Background: a worker climbs a small platform to look into a hopper. Two sides of it need a member under the floor plate and another as a knee rail, all alike.

Requirements:

- Fits between posts 40 mm square whose facing sides are 350 mm apart; it lies on the posts' centre line.
- The lower members touch the underside of the floor plate. The knee rails run about 600 mm higher.
- Carries one person, 1,200 N, at mid-span in the worst case.
- Stays sealed against wash water.
- 48 a year.

One person at mid-span bends the beam with 1,200 x 350 / 4 = 105 N·m. Square tube of 304, 30 mm with a 2 mm wall, has a section modulus of about 1,870 mm³ with its rounded corners. The stress is about 56 MPa, and the beam gives by some 0.2 mm, so the floor feels firm.

The 30 mm width leaves 5 mm of the post on each side for a weld all round, and on the knee rails that weld also seals the tube. On the lower members the floor plate covers the top edge of each end, and a bead there would hold the plate off. Their ends are welded to the post on the other three sides only. The plate is then welded, without breaks, all round the post from above, and from below round the rest of the post and along both sides of the beam. The seams below must run into each other and into the end welds at the corners, or wash water creeps through the slit between plate and post into the tube. A 40 mm tube would bring its edges to the post's rounded corners and leave the weld no flat to sit on.

The piece is sawn square at 350 mm and needs no other work. The flat top supports the floor plate along its length.

The model, in FreeCAD:

```python
"""Step beam, drawn on end: z runs along its length, from the face of one post."""

import FreeCAD as App
import Part
from FreeCAD import Vector

BAR, BAR_WALL = 40, 2
SLAT = 30
STEP_POSTS = ((-3300, -100), (-2910, -100), (-2820, 290), (-3300, 290))


def rounded_bar(size, radius, length):
    bar = Part.makeBox(size, size, length, Vector(-size / 2, -size / 2, 0))
    corners = [e for e in bar.Edges if abs(e.CenterOfMass.z - length / 2) < 1e-6]
    return bar.makeFillet(radius, corners)


def square_tube(size, wall, length):
    outside = rounded_bar(size, wall + 1, length)
    return outside.cut(rounded_bar(size - 2 * wall, 1, length))


STEP_BEAM_L = STEP_POSTS[3][1] - STEP_POSTS[0][1] - BAR

result = square_tube(SLAT, BAR_WALL, STEP_BEAM_L)
Part.show(result)
```
